- Thirteen leads and hoses, 4 to 11 mm thick, climb the flat rear cover of a palletizer's column. They need guarding between about 550 and 1,830 mm above the foot plate.
- Fixing: three M5 threads on the column's middle line, behind the 2 mm cover, at 570, 1,140 and 1,710.
- The leads run to the right of that line, at 15 to 101 mm from it, and stand up to 50 mm off the cover.
- A row of cover screws at 118 mm to the right, heads 9.5 across, must stay reachable.
- Leads enter and leave at the open ends. It must be possible to add one later without unthreading the others.
- Knocks from cartons; damp wiping; no paint.
- 20 a year.

All three threads lie on one side of the leads, so the duct is a U with a single foot: 24 wide, with three 5.5 mm holes. The other wall simply rests on the cover. Undo three screws and the whole run lies open for another lead.

The U is 96 wide and 60 deep outside. Inside, 93 × 58.5 mm is about ten times the leads' own section, so they lie loose. Its right wall ends at 108 mm, which leaves 5 mm to the heads of the cover's screws.

It is folded from 1.5 mm 304, laser-cut, 1,290 long. The three bends stiffen the thin sheet along its length, and bare stainless stands the wiping. The cut edges are sanded, since leads and hands pass over them.

CAD program (build123d, mm):

```python
"""Duct. x counts from the column's middle line, y from the cover's outer face (the duct stands toward -y), and z from the duct's lower end, 545 above the foot plate."""

from functools import cache
from build123d import *

CLEAR = {4: 4.5, 5: 5.5, 6: 6.6, 8: 9, 10: 11, 12: 13.5, 16: 17.5, 20: 22}
edge_break = 0.3  # of the cut edges that a hand meets, on pieces too large for the tumbler
row_pitch = 570
row_count = 5
rows = [row_pitch * (k + 1) for k in range(row_count)]
duct_x, duct_d, duct_hs, duct_t, duct_foot = (12, 108), 60, (545, 1835), 1.5, 24
Y = Vector(0, 1, 0)
Z = Vector(0, 0, 1)
LOW = (Align.CENTER, Align.CENTER, Align.MIN)


def aim(point, way, x=None):
    """A place at the point whose z axis is way."""
    return Plane(origin=point, z_dir=way, x_dir=x).location


def bosses(points, way, d, length, mode=Mode.ADD):
    with Locations(*[aim(p, way) for p in points]):
        Cylinder(d / 2, length, align=LOW, mode=mode)


def holes(points, way, d, depth):
    bosses(points, way, d, depth, Mode.SUBTRACT)


def break_edges(edges, size):
    """With no size, the piece stays as it is cut."""
    if size:
        chamfer(edges, size)


def cut_edges(p, t):
    """Where a folded sheet's skin meets its cut faces."""
    sides = {}
    for face in p.faces():
        for e in face.edges():
            sides.setdefault(e, []).append(face.normal_at(e @ 0.5))
    return [e for e, (a, b) in sides.items() if a.dot(b) < 0.5 and abs(e.length - t) > 0.01]


def polygon(points):
    area = sum(a[0] * b[1] - a[1] * b[0] for a, b in zip(points, points[1:] + points[:1]))
    return Wire.make_polygon(points if area > 0 else points[::-1])


def outline(points, r=0):
    face = Face(polygon(points))
    return face.fillet_2d(r, face.vertices()) if r else face


def folded(line, t, r):
    """The section of a sheet folded at right angles: one face follows the line, the metal lies to its left, r is the inner radius."""
    line = [Vector(p) for p in line]
    ways = [(b - a).normalized() for a, b in zip(line, line[1:])]
    lefts = [Z.cross(w) * t for w in ways]
    other = [p + s for p, s in zip(line, [lefts[0], *(a + b for a, b in zip(lefts, lefts[1:])), lefts[-1]])]
    with BuildSketch() as s:
        add(outline([(p.X, p.Y) for p in line + other[::-1]]))
        for k in range(1, len(line) - 1):
            turns_left = ways[k - 1].cross(ways[k]).Z > 0
            for corner, radius in ((line[k], r + t * turns_left), (other[k], r + t * (not turns_left))):
                fillet(s.vertices().sort_by_distance(corner)[0], radius)
    return s.sketch


duct_screws = [(duct_x[0] - duct_foot / 2, h) for h in rows[:3]]


@cache
def make_duct(edge=edge_break):
    left, right = duct_x[0] + duct_t, duct_x[1] - duct_t
    with BuildPart() as p:
        line = [(right, 0), (right, duct_t - duct_d), (left, duct_t - duct_d), (left, 0), (duct_x[0] - duct_foot, 0)]
        extrude(folded(line, duct_t, duct_t), amount=duct_hs[1] - duct_hs[0])
        break_edges(cut_edges(p, duct_t), edge)
        holes([(x, 0, h - duct_hs[0]) for x, h in duct_screws], -Y, CLEAR[5], duct_t)
    return p.part


result = make_duct()
```
